The rear end of a 32 mm air cylinder bore needs a plug that also carries the piston's end stop.

Datum is the plug's outer face, resting on a 33 x 1.2 bore circlip. The seat around it is 33 across for 1.7, then tapers at 30 degrees to the 32 bore. An air passage enters the bore from 5.65 inward and must stay on the pressure side of the seal, an O-ring 29 x 1.5. On the inner side sits a soft ring, 27 outside, with a 16.6 hole 1.3 deep that opens to 18.4; it must snap on without tools and be backed all over.

Allow 1.9 kN for the piston's blow; proof pressure is 10.5 bar. Build 10,000 a year.

At proof pressure the plug sees 1.05 x 804 = 844 N, so the 1.9 kN blow sets its strength. I turn it from 6061-T6 bar, anodise it, and make the disc 6 mm thick.

The O-ring groove runs from 2.8 to 4.8, clear of the air passage. That leaves 2.8 mm of solid metal against the circlip. The blow puts 1,920 / (π x 29.6) = 20.6 N on each mm of rim, with a lever of 1.7 mm if taken right to the seat's edge: 6 x 20.6 x 1.7 / 2.8² = 27 MPa in bending. The outer edge stays square for the ring to bear on.

A 32.8 flange sits in the seat, and a 30 degree cone leads into a 31.9 sleeve. It guides nothing, so a loose fit is enough. The groove floor of 29.6 squeezes the O-ring 20%.

The soft ring snaps over an 18 mm bead on a 17 mm spigot, together 2 mm high, and the flat face around them backs it.

CAD program (FreeCAD, mm):

```python
"""Head cover."""

import math
import FreeCAD as App
import Part
from FreeCAD import Vector

BORE = 32
BREAK = 0.3  # chamfer on the bead's edge
LEAD_ANGLE = 30  # of every lead-in that a seal passes
LEAD = 0.5  # its height on the radius
LEAD_SLOPE = math.tan(math.radians(LEAD_ANGLE))
LEAD_L = LEAD / LEAD_SLOPE
SEAT_D = BORE + 2 * LEAD  # the seat round the cover: wider than a fitted O-ring (32.6)
COVER_FLANGE = 1.5  # lies between the circlip and the seat's cone
FLANGE_PLAY, HEAD_COVER_PLAY = 0.2, 0.1  # off the diameters of the seat and the bore
ORING_GROOVE_D, ORING_GROOVE_W = 29.6, 2  # 20% squeeze
HEAD_COVER_T, HEAD_COVER_ORING = 6, 3.8  # leaves 2.8 to bear on the circlip: 27 MPa under the hardest blow
SPIGOT_D, SPIGOT_L, BEAD_D, BEAD_L = 17, 1.3, 18, 0.7  # on piston and head cover: the bumper snaps over the bead
HUB_L = SPIGOT_L + BEAD_L


def half_section(*corners):
    """A face to revolve about z, from its (radius, z) corners."""
    points = [Vector(r, 0, z) for r, z in corners]
    return Part.Face(Part.makePolygon(points + points[:1]))


def revolve(section):
    """A full turn of a half section about z."""
    return section.revolve(Vector(0, 0, 0), Vector(0, 0, 1), 360)


def groove_section(d, width, at):
    """An outside groove of floor diameter d, centred on z = at."""
    return half_section((d / 2, at - width / 2), (SEAT_D, at - width / 2), (SEAT_D, at + width / 2), (d / 2, at + width / 2))


def cover_section(length, play):
    """A cover's outside: flange, cone, and the sleeve that enters the bore. The outer edge stays square, for the circlip."""
    flange, sleeve = (SEAT_D - FLANGE_PLAY) / 2, (BORE - play) / 2
    return half_section((0, 0), (flange, 0), (flange, COVER_FLANGE), (sleeve, COVER_FLANGE + (flange - sleeve) / LEAD_SLOPE),
                        (sleeve, length - LEAD_L), (sleeve - LEAD, length), (0, length))


def bumper_hub():
    """The spigot and bead that keep a bumper, standing on z = 0."""
    spigot, bead = SPIGOT_D / 2, BEAD_D / 2
    return revolve(half_section((0, 0), (spigot, 0), (spigot, SPIGOT_L), (bead, SPIGOT_L),
                                (bead, HUB_L - BREAK), (bead - BREAK, HUB_L), (0, HUB_L)))


disc, hub = cover_section(HEAD_COVER_T, HEAD_COVER_PLAY), bumper_hub()
groove = groove_section(ORING_GROOVE_D, ORING_GROOVE_W, HEAD_COVER_ORING)
cover = revolve(disc).cut(revolve(groove))
cover = cover.fuse(hub.translated(Vector(0, 0, HEAD_COVER_T))).removeSplitter()

result = cover
Part.show(result)
```
